Please design the body of a waterproof (IP67) mini servo; 1,500 a year. Millimetres: z from the servo's base, x from its middle, everything on the centreline.

- Covers: flush, 29.5×14, meeting you at z 2.8 and 20; 0.5 cord O-rings; four M1.6 screws pass through at 25.1×9.6.
- Motor: 12×15, upright, x 7.04, face z 18.9, nose 4×0.5. Its 3.2 pinion ends at z 21.7 and drives a 10.2 wheel at x 0.89, z 20.8 to 21.6. It gives off about 14 W at stall.
- Output bearing: 8×2, x -6.6, z 18.6 to 20.6, 92 N.
- Gear pins: 1.5 at x 0.89, 70 N, shim at z 20.7; 1.2 at x 7.64, shim at z 23.9, under a hat-shaped wheel with a 6.0 bore.
- Sensor holder: 11.8 round with shoulders 10.6 wide, under the bearing, top z 18.
- Control board: 11.8 wide, top z 6.
- Lead grommet: -x end, z 4.6, neck 4.8×2.2.

One body has to line up motor, bearing and pins, and carry the motor's heat outward, so I mill it from 6061-T6. The motor bore is 12.05, which leaves side walls of 0.975.

The far pin stands 0.6 from the motor's axis and can't pass its pinion. A post 5.4 across rises to z 23.9 and holds the pin above it. From below, a 4.05 bore and then a 3.6 chamber clear nose and pinion. An arc of 5.3 radius cut from the post lets the wheel in. Between chamber and pin 0.6 of metal remains.

Pin holes are 0.01 tight, and the bearing seat is 7.995. Above z 6 the bay narrows to 10.8, which gives ledges for the board and flats that clock the sensor holder.

A 0.7 pilot locates the top cover. Underneath, a 0.35 skirt hides a gland 0.6 wide and 0.4 high. The 4.6×2 window stays 0.4 above that gland, so the seal runs unbroken. Five vee grooves run round each end.

CAD program (CadQuery, mm):

```python
"""Middle case."""

import math
import cadquery as cq

LENGTH = 29.5
WIDTH = 14
CORNER_R = 1.3
BASE_SEAM, TOP_SEAM = 2.8, 20
SEAM_CHAMFER = 0.1
OUTPUT_X = -6.6
SKIRT, SKIRT_R = 0.35, 1
GLAND_W = 0.6
GLAND_H = 0.4
PILOT_H, PILOT_R, PILOT_PLAY = 0.7, 0.8, 0.02
WALL = SKIRT + GLAND_W
INSIDE_W = WIDTH - 2 * WALL
DECK_TOP = TOP_SEAM + PILOT_H
SCREW_INSET = 2.2
SCREW_PITCH = (LENGTH - 2 * SCREW_INSET, WIDTH - 2 * SCREW_INSET)
SCREW_HOLE = 1.7
LEAD_IN = 0.2
GROOVES, GROOVE_Z, GROOVE_PITCH, GROOVE_DEPTH = 5, 6.3, 2.85, 0.65  # 90 degree vees
GROOVE_END = 11.6  # each groove ends square on the sides, in a slope like its flanks
BAY_D, BAY_NECK, BAY_CEILING = 12, 10.8, 18
BOARD_LEDGE, BOARD_BAY, BOARD_BAY_R = 6, (-10.9, 1.8), 1.1
CABLE_BAY_W = 6.8
WINDOW = (4.6, 2)  # for the grommet; it lies above the case seal's gland, which runs on unbroken
POST_D, POST_TOP = 5.4, 23.9  # bridges the motor pinion and carries the far pin
CHAMBER_D, CHAMBER_TOP = 3.6, 21.9
GEAR_ROOM = 0.2
MODULE = 0.3  # the finest hob, in the fast stages too
PRESSURE_ANGLE = 20
SHIFT = 0.5
TOPPING = 0.1
# Gears: teeth, shift
MOTOR_PINION, FIRST_WHEEL = (8, SHIFT), (33, -SHIFT)
FIRST_PINION, SECOND_WHEEL = (9, SHIFT), (36, -SHIFT)
THIRD_PINION, OUTPUT_WHEEL = (12, SHIFT), (37, 0)


def involute(angle):
    return math.tan(angle) - angle


def centre_distance(pinion, wheel):
    """Shifts that don't cancel raise the working pressure angle, and set the axes further apart."""
    alpha = working = math.radians(PRESSURE_ANGLE)
    teeth = pinion[0] + wheel[0]
    goal = involute(alpha) + 2 * math.tan(alpha) * (pinion[1] + wheel[1]) / teeth
    for _ in range(5):
        working -= (involute(working) - goal) / math.tan(working) ** 2
    return round(MODULE * teeth / 2 * math.cos(alpha) / math.cos(working), 2)


def tip_d(gear):
    teeth, shift = gear
    return MODULE * (teeth + 2 + 2 * shift) - (TOPPING if shift > 0 else 0)


CENTRE_X = OUTPUT_X + centre_distance(THIRD_PINION, OUTPUT_WHEEL)
FAR_X = CENTRE_X + centre_distance(FIRST_PINION, SECOND_WHEEL)
MOTOR_X = CENTRE_X + centre_distance(MOTOR_PINION, FIRST_WHEEL)
CENTRE_PIN_D = 1.5
CENTRE_PIN_Z = 19.5
FAR_PIN_D = 1.2
FAR_PIN_Z = 22.5
PIN_PRESS = 0.01
LOWER_BEARING = dict(bore=4, outside=8, width=2, inner_land=5.2, outer_land=6.9)  # MR84, open
LOWER_BEARING_Z = 18.6
LOWER_SEAT_D = LOWER_BEARING["outside"] - 0.005  # M6
RING_RELIEF = 0.15
MOTOR_D = 12
MOTOR_FACE = 18.9
MOTOR_NOSE_D = 4
MOTOR_NOSE_L = 0.5
GLUE_PLAY = 0.05
LEAD_Z = 4.6


def block(length, width, radius, bottom, top, x=0):
    """A block with rounded corners, centred on x."""
    return (
        cq.Workplane("XY", origin=(x, 0, bottom))
        .rect(length, width)
        .extrude(top - bottom)
        .edges("|Z")
        .fillet(radius)
    )


def outline(bottom, top, inset=0, radius=CORNER_R):
    """The case in plan, drawn in by inset."""
    return block(LENGTH - 2 * inset, WIDTH - 2 * inset, radius, bottom, top)


def cylinder(x, d, bottom, top):
    return cq.Workplane("XY", origin=(x, 0, bottom)).circle(d / 2).extrude(top - bottom)


def groove_cut():
    """One vee groove round the +X end, about z = 0."""
    x, y = LENGTH / 2 - CORNER_R, WIDTH / 2 - CORNER_R
    root_r, flank = CORNER_R - GROOVE_DEPTH, GROOVE_DEPTH + 0.1
    side, root_end = y + root_r, GROOVE_END + GROOVE_DEPTH
    path = (
        cq.Workplane("XY")
        .moveTo(0, side)
        .lineTo(x, side)
        .tangentArcPoint((x + root_r, y), relative=False)
        .lineTo(x + root_r, -y)
        .tangentArcPoint((x, -side), relative=False)
        .lineTo(0, -side)
    )
    ends = (
        cq.Workplane("XY")
        .polyline([(root_end + 0.1, side - 0.1), (root_end - 1, side + 1), (-1, side + 1),
                   (-1, -side - 1), (root_end - 1, -side - 1), (root_end + 0.1, 0.1 - side)])
        .close()
        .extrude(2 * flank, both=True)
    )
    return (
        cq.Workplane("YZ")
        .polyline([(side, 0), (side + flank, -flank), (side + flank, flank)])
        .close()
        .sweep(path)
        .cut(ends)
    )


case = outline(BASE_SEAM, TOP_SEAM).edges(">Z").chamfer(SEAM_CHAMFER)
groove = groove_cut()
for k in range(GROOVES):
    right = groove.translate((0, 0, GROOVE_Z + k * GROOVE_PITCH))
    case = case.cut(right).cut(right.rotate((0, 0, 0), (0, 0, 1), 180))

pilot = outline(TOP_SEAM, DECK_TOP, WALL + PILOT_PLAY, PILOT_R).edges(">Z").chamfer(SEAM_CHAMFER)
post = cylinder(FAR_X, POST_D, DECK_TOP, POST_TOP).cut(
    cylinder(CENTRE_X, tip_d(FIRST_WHEEL) + 2 * GEAR_ROOM, DECK_TOP, POST_TOP)
)
case = case.union(pilot).union(post)

case = case.cut(outline(BASE_SEAM, BASE_SEAM + GLAND_H, SKIRT, SKIRT_R))
case = case.cut(outline(BASE_SEAM, BASE_SEAM + PILOT_H, WALL, PILOT_R))

# The room for board and cable
board_bay = block(BOARD_BAY[1] - BOARD_BAY[0], INSIDE_W, BOARD_BAY_R, BASE_SEAM, BOARD_LEDGE, sum(BOARD_BAY) / 2)
cable_bay = block(LENGTH / 2, CABLE_BAY_W, PILOT_R, BASE_SEAM, BOARD_LEDGE, WALL - LENGTH / 4)
case = case.cut(board_bay.union(cable_bay))

# The room for sensor and wiring, open toward the motor; its narrow part leaves ledges for the board
neck = (
    cq.Workplane("XY", origin=((OUTPUT_X + MOTOR_X) / 2, 0, BASE_SEAM))
    .rect(MOTOR_X - OUTPUT_X, BAY_NECK)
    .extrude(BAY_CEILING - BASE_SEAM)
)
bay = (
    cylinder(OUTPUT_X, BAY_D, BASE_SEAM, BAY_CEILING)
    .union(neck)
    .union(cylinder(MOTOR_X, MOTOR_D + GLUE_PLAY, BASE_SEAM, MOTOR_FACE))
)
case = case.cut(bay)
for d, top in ((MOTOR_NOSE_D + GLUE_PLAY, MOTOR_FACE + MOTOR_NOSE_L + RING_RELIEF), (CHAMBER_D, CHAMBER_TOP)):
    case = case.cut(cylinder(MOTOR_X, d, BAY_CEILING, top))

window = cq.Workplane("YZ", origin=(-LENGTH / 2, 0, LEAD_Z)).slot2D(*WINDOW).extrude(WALL)
case = case.cut(window)

case = (
    case.copyWorkplane(cq.Workplane("XY", origin=(0, 0, DECK_TOP)))
    .pushPoints([(OUTPUT_X, 0)])
    .cskHole(LOWER_SEAT_D, LOWER_SEAT_D + 2 * LEAD_IN, 90, DECK_TOP - LOWER_BEARING_Z)
    .pushPoints([(OUTPUT_X, 0)])
    .hole(LOWER_BEARING["outer_land"], DECK_TOP - BAY_CEILING)
)
for x, d, z in ((CENTRE_X, CENTRE_PIN_D, CENTRE_PIN_Z), (FAR_X, FAR_PIN_D, FAR_PIN_Z)):
    case = case.cut(cylinder(x, d - PIN_PRESS, z, POST_TOP))

screws = cq.Workplane("XY").rarray(*SCREW_PITCH, 2, 2).circle(SCREW_HOLE / 2).extrude(DECK_TOP)
case = case.cut(screws)

result = case
```
